- Holds two 40 kHz ultrasonic transducers that look ahead for pool walls, and narrows their beams.
- Coordinates: x outboard from the craft's centreline, y aft from its middle, z above ground.
- Transducers: 16 mm across, 12 long, faces at x = 123, y = -173, z = 162 and x = 166, y = -165, z = 161.5, aimed dead ahead.
- Each wears a soft sleeve, 19 mm outside, pushed in from astern. The sleeve's front bead must snap through a 17.6 mm lip, 1 mm thick.
- The shell ahead is curved, with its inner face about 29 mm before the inner transducer and 13 before the outer; its holes continue the beams' openings.
- Two posts below, tops near z = 158.8, at x = 144.5, y = -160 and -146, take 2.9 mm screws from above.
- Splashes must run out. It can be seen from outside, in sun.
- Needed: 20,000 a year.

Sound at 40 kHz has a wavelength of 8.6 mm, so a bare 16 mm disc spreads it widely: asin(1.22 × 8.6 / 16) = 41 degrees to the first null. A horn that opens to about 28 mm brings that to 22 degrees at best, if the sound fills its mouth evenly. Each transducer gets one, starting at 19 mm. The inner horn is long enough to come near that. The outer is less than half as long and does most of its widening in the first 4 mm, so its beam stays wider; how wide must be measured. The floor of each flare falls toward the front, so splashes run out.

Both horns and their sockets are one moulding, which keeps the two beams parallel. Its walls are 1.8 mm, thinning to 1.4 at the sockets' rear ends and to 1.2 where the outer horn widens fastest. ASA matches the sunlit shell around them. The front is trimmed to the shell's curve with 0.2 mm of gap.

Behind each throat a 1 mm lip lets the sleeve's bead snap through and hold without glue.

A web 2 mm thick at its rear edge and about 3 at the front joins the horns and rests on the posts. Its screw slot is open astern. Horns, sockets and slot can then all be drawn fore and aft, where round screw holes would need a slide.

CAD program (CadQuery, mm):

```python
"""Starboard sensor housing. It is drawn to port and mirrored, so the brief's outboard x is -x here."""

from math import hypot, radians, tan
import cadquery as cq

WALL, THIN, DRAFT = 2.5, 2.0, 1.0
CLEAR = 3.3
CABIN_Z = (125, 146, 163, 177, 191, 205, 222)
CABIN_RIBS = [
    [(0, -222), (0, -219.5), (0, -217), (0, -213), (0, -207), (0, -201), (0, -194)],
    [(56, -220), (55, -217.5), (55, -215), (54, -211.5), (53, -205), (52, -199), (51, -192)],
    [(101, -214), (100, -212), (100, -210), (99, -207), (97, -201), (95, -195), (92, -187)],
    [(125, -207.5), (124, -205.5), (123.5, -204), (122.5, -201.5), (119.5, -195), (116, -187), (111, -178)],
    [(150, -194.5), (148.5, -192.5), (147.5, -191), (146, -188), (139, -182), (132, -174), (125, -165)],
    [(170, -183), (168.5, -181), (167.5, -179.5), (165.5, -176), (153.5, -169), (146.5, -161), (139, -153)],
    [(186, -169), (184, -167.5), (182.5, -166), (179.5, -162), (166, -155), (159.5, -148), (153, -141)],
    [(192, -148), (190, -147), (188.5, -146), (186, -143), (177, -137.5), (172, -133), (167, -128)],
    [(194.5, -116), (192.5, -115), (191, -114), (189, -113), (185.5, -112), (182, -111), (178.5, -110)],
    [(203, -60), (200, -60), (197, -60), (194, -60), (191, -60), (187.5, -60), (183.5, -60)],
    [(209, 10), (205, 10), (201, 10), (197.5, 10), (194, 10), (190.5, 10), (185.5, 10)],
    [(208, 80), (204, 80), (200, 80), (196.5, 80), (193, 80), (189.5, 80), (184.5, 80)],
    [(204, 145), (200, 145), (196.5, 145), (193, 145), (189.5, 145), (186, 145), (181, 145)],
    [(199, 200), (196, 200), (193, 200), (190, 200), (186.5, 200), (183, 200), (177.5, 200)],
    [(193, 233), (190.5, 231.5), (188, 230), (185.5, 229), (182.5, 227.5), (179, 226), (173, 224)],
    [(178, 245.5), (176, 243.5), (174, 241.5), (172, 239.8), (170, 238.3), (168, 237.2), (164.5, 235.8)],
    [(150, 249.8), (149, 247.8), (148, 245.7), (147, 242.9), (146, 240.9), (145, 240.3), (144, 239.5)],
    *[[(x, y) for y in (250.3, 248.3, 246, 243.4, 241.3, 240.8, 240.2)] for x in (110, 55, 0)],
]
COLLAR_Z = 177
HORNS = [(123, -173, 162, [(0, 9.5, 9.5), (42, 16.6, 15)]), (166, -165, 161.5, [(0, 9.5, 9.5), (4, 14, 12.5), (30, 17.5, 14.5)])]
SENSOR_LONG = 12
SLEEVE_D = 19
HORN_WALL = 1.8
HORN_WEB_Y, HORN_WEB_Z, HORN_SCREWS = -141, 160, [(144.5, -160), (144.5, -146)]


def lean(height, draft=DRAFT):
    return abs(height) * tan(radians(draft))


def turned(profile, at):
    """An (r, z) profile revolved about the axis."""
    return cq.Workplane("XY", origin=at).polyline(profile).close().revolve(360, (0, 0, 0), (0, 1, 0))


def blend(stations, values, at):
    """The value at that station on a smooth curve that never overshoots the given ones."""
    rates = [(v1 - v0) / (s1 - s0) for s0, s1, v0, v1 in zip(stations, stations[1:], values, values[1:])]
    slopes = [rates[0], *(2 * p * q / (p + q) if p * q > 0 else 0 for p, q in zip(rates, rates[1:])), rates[-1]]
    k = min(max(sum(s <= at for s in stations) - 1, 0), len(rates) - 1)
    h = stations[k + 1] - stations[k]
    t = (at - stations[k]) / h
    return (1 + 2 * t) * (1 - t) ** 2 * values[k] + t * (1 - t) ** 2 * h * slopes[k] + t * t * (3 - 2 * t) * values[k + 1] + t * t * (t - 1) * h * slopes[k + 1]


def ring(points, like):
    """A smooth closed wire through port points (x, y, z) from stem to stern, and their twins; like gives their spacing."""
    run = [0.0]
    for a, b in zip(like, like[1:]):
        run.append(run[-1] + hypot(b[0] - a[0], b[1] - a[1]))
    right, left = cq.Vector(1, 0, 0), cq.Vector(-1, 0, 0)
    port = cq.Edge.makeSpline([cq.Vector(*p) for p in points], tangents=[right, left], parameters=run, scale=False)
    back = cq.Edge.makeSpline(
        [cq.Vector(-x, y, z) for x, y, z in points[::-1]],
        tangents=[left, right],
        parameters=[run[-1] - s for s in run[::-1]],
        scale=False,
    )
    return cq.Wire.assembleEdges([port, back])


def outward(points, k):
    """The outward normal in plan at point k of a half outline."""
    if k in (0, len(points) - 1):
        return cq.Vector(0, 1 if k else -1, 0)
    a, p, b = (cq.Vector(q[0], q[1], 0) for q in points[k - 1:k + 2])
    way = (p - a).normalized() * (b - p).Length + (b - p).normalized() * (p - a).Length
    return cq.Vector(way.y, -way.x, 0).normalized()


def cabin_points(z, inset=0):
    def level(h):
        return [tuple(blend(CABIN_Z, [p[i] for p in rib], h) for i in (0, 1)) for rib in CABIN_RIBS]

    points, below, above, out = level(z), level(z - 2), level(z + 2), []
    for k, (x, y) in enumerate(points):
        normal = outward(points, k)
        slope = normal.x * (below[k][0] - above[k][0]) + normal.y * (below[k][1] - above[k][1])
        step = inset * hypot(1, slope / 4)
        out.append((x - normal.x * step, y - normal.y * step, z))
    return out


def cabin_loft(inset):
    low, high = CABIN_Z[0] - 1, CABIN_Z[-1]
    like = cabin_points(COLLAR_Z)
    rings = [ring(cabin_points(low + (high - low) * k / 13, inset), like) for k in range(14)]
    return cq.Workplane(obj=cq.Solid.makeLoft(rings))


def horn_flare(horn, wall=0):
    x, y, z, flare = horn
    wires = [
        cq.Wire.makeEllipse(w + wall, h + wall, cq.Vector(x, y - ahead, z), cq.Vector(0, -1, 0), cq.Vector(1, 0, 0))
        for ahead, w, h in flare
    ]
    return cq.Workplane(obj=cq.Solid.makeLoft(wires, True))


def horn_web():
    length = HORN_WEB_Y + 215
    grow = 2 * lean(length, 0.6)
    return (
        cq.Workplane("XZ", origin=(HORN_SCREWS[0][0], HORN_WEB_Y, HORN_WEB_Z))
        .rect(28, THIN)
        .workplane(offset=length)
        .rect(28 + grow, THIN + grow)
        .loft(ruled=True)
    )


def make_port_sensor_housing():
    socket, (x, y0), end = SLEEVE_D / 2, HORN_SCREWS[0], SENSOR_LONG + 1.5
    cabin = cabin_loft(WALL + 0.2)
    housing = horn_web().intersect(cabin)
    for horn in HORNS:
        housing = housing.union(horn_flare(horn, HORN_WALL).intersect(cabin))
    for horn in HORNS:
        housing = housing.union(turned([(0, 0), (socket + HORN_WALL, 0), (socket + HORN_WALL - 0.2, end), (0, end)], horn[:3]))
    for horn in HORNS:
        housing = housing.cut(horn_flare(horn))
    for horn in HORNS:
        housing = housing.cut(turned([(0, -0.1), (socket - 0.7, -0.1), (socket - 0.7, 1), (socket, 1), (socket + lean(34), 35), (0, 35)], horn[:3]))
    slot = (
        cq.Workplane("XY", origin=(0, 0, HORN_WEB_Z - 3))
        .polyline([
            (x - CLEAR / 2, y0 - 2),
            (x + CLEAR / 2, y0 - 2),
            (x + CLEAR / 2 + 0.3, HORN_WEB_Y + 1),
            (x - CLEAR / 2 - 0.3, HORN_WEB_Y + 1),
        ])
        .close()
        .extrude(6)
        .edges("|Z")
        .edges("<Y")
        .fillet(1.5)
    )
    return housing.cut(slot)


result = make_port_sensor_housing().mirror("YZ")
```
